We need an air passage from the suction mouth of a floor robot up to its dirt bin. Measure y forward from the robot's centre and z up from the floor.

At the bottom, a soft lip has an opening 63 mm wide, from y 23.2 to 32.2, with its upper face at z 15.2. At the top, the chassis has a 45° slope, 16 mm long, rising forward along z = y + 18. Its opening is 66.6 mm wide and 14.0 mm long on the slope, near y 15. The bin's face lies parallel to the slope, 2.65 mm above it. A foam ring 2 mm thick goes between, and should be squeezed by about 0.55 mm.

The passage carries 3 l/s of air with dust, hair and crumbs at up to 800 Pa of suction. It goes in from above and stays in for good. Yearly need: 100,000.

Hair catches on any edge or bend, so the duct is one straight tube. It leans 35° from the vertical, close to the line between the two openings. The bore is 62.5 x 8.5 mm at the foot and widens upward to 63 x 9 mm, and 3 l/s run through it at 5 to 6 m/s.

It is moulded in ABS with 1.3 mm walls and drawn along the bore, so the core leaves no step inside. The foot is cut level at z 15.0. That presses it 0.2 mm into the soft lip and seals the joint without another part.

At the top a frame 70 mm wide and 1.2 mm thick lies on the chassis slope, overlaps the opening at each side and is bonded there. With 2.65 mm up to the bin, it leaves 1.45 mm for the 2 mm foam, which is the squeeze asked for. The mould's parting follows this slanted frame.

CAD program (CadQuery, mm):

```python
"""Duct. The origin lies on the chassis slope, at the brief's y 14.7 and z 32.7; z runs up the bore, which leans back 35 degrees."""

import cadquery as cq

DRAFT = 0.6
WALL = 2
PLAY = 0.2
BELLY_Z = 12
FLOOR_Z = BELLY_Z + WALL
SLOPE_Z = 27
SLOPE_RUN = 11.4
PORT_Z = SLOPE_Z + SLOPE_RUN / 2
PORT_WIDE, PORT_HIGH, FRAME_WIDE, FRAME_HIGH, FRAME_THICK = 63, 9, 70, 15.6, 1.2
DUCT_TILT = 35
DUCT_WALL = 1.3
LIP_FLANGE = 1.2


def tapered(long, wide, corner, z0, z1):
    """A rounded block that has this outline at z0 and narrows by the draft down to z1."""
    outline = cq.Sketch().rect(long, wide).vertices().fillet(corner)
    down = cq.Plane(origin=(0, 0, z0), xDir=(1, 0, 0), normal=(0, 0, -1))
    return cq.Workplane(down).placeSketch(outline).extrude(z0 - z1, taper=DRAFT)


DUCT_FACE = cq.Plane.named("XY").rotated((45 - DUCT_TILT, 0, 0))
DUCT_FOOT = cq.Plane.named("XY").rotated((-DUCT_TILT, 0, 0))

above_face = cq.Workplane(DUCT_FACE).rect(100, 100).extrude(50)
below_foot = (
    cq.Workplane(DUCT_FOOT)
    .workplane(offset=FLOOR_Z + LIP_FLANGE - PLAY - PORT_Z)
    .rect(100, 100)
    .extrude(-50)
)
frame = (
    cq.Workplane(DUCT_FACE)
    .rect(FRAME_WIDE, FRAME_HIGH)
    .extrude(FRAME_THICK)
    .intersect(cq.Workplane("XY").box(FRAME_WIDE + 1, FRAME_HIGH - 0.7, 10))
)

duct = (
    tapered(PORT_WIDE + 2 * DUCT_WALL, PORT_HIGH + 2 * DUCT_WALL, 2, 2, -28)
    .cut(above_face)
    .cut(below_foot)
    .union(frame)
    .cut(tapered(PORT_WIDE, PORT_HIGH, 1, 3, -28))
)

result = duct
```
